A drone's two tail booms are carbon tubes, open at the front. Each needs a closure that keeps rain out and lets air flow past.

- Tube: 30 outside, 28 bore, cut square.
- Measured back from the tube's front end, a 4 mm steel pin crosses the bore at 27.
- A motor clamp grips the outside from 2 behind the end, so nothing may overlap the tube there.
- Air at 20 m/s presses with about 0.2 N; vibration from a rotor just behind.
- It is never taken out. −10 to 40 °C.
- Required: 40 a year.

Almost no force acts on this closure, so low mass and a sure bond decide it. Sintered PA12 gives a hollow piece without a tool.

Outside, a half ball of radius 15 meets the tube's 30 mm surface flush, and its flat shoulder stops on the cut end. Nothing overlaps the tube, as the clamp needs.

The spigot is 27.7 across, which leaves 0.15 all round for glue. It is 12 long: enough bond area for 0.2 N and vibration, and 13 short of the steel pin. A chamfer at its end leads it into the bore and keeps it from scraping off the glue.

The inside is open toward the tube, so no powder is trapped. The spigot's wall is 1.5 and the dome's 2.65, as a knock would land on the dome.

The part in FreeCAD (millimetres):

```python
"""Boom plug."""

import math

import FreeCAD as App
import Part
from FreeCAD import Vector

GLUE = 0.3  # bond line on a diameter
BOOM_D = 30
BOOM_BORE = 28


def make_boom_plug():
    r, spigot = BOOM_D / 2, (BOOM_BORE - GLUE) / 2
    bore = spigot - 1.5
    c = math.sqrt(0.5)
    skirt = Part.makePolygon([
        Vector(bore, 0, 0),
        Vector(bore, 0, -12),
        Vector(spigot - 0.5, 0, -12),
        Vector(spigot, 0, -11),
        Vector(spigot, 0, 0),
        Vector(r, 0, 0),
    ])
    outer = Part.Arc(Vector(r, 0, 0), Vector(r * c, 0, r * c), Vector(0, 0, r))
    top = Part.LineSegment(Vector(0, 0, r), Vector(0, 0, bore))
    inner = Part.Arc(Vector(0, 0, bore), Vector(bore * c, 0, bore * c), Vector(bore, 0, 0))
    profile = Part.Wire(skirt.Edges + [outer.toShape(), top.toShape(), inner.toShape()])
    return Part.Face(profile).revolve(Vector(0, 0, 0), Vector(0, 0, 1), 360)


result = make_boom_plug()
Part.show(result)
```
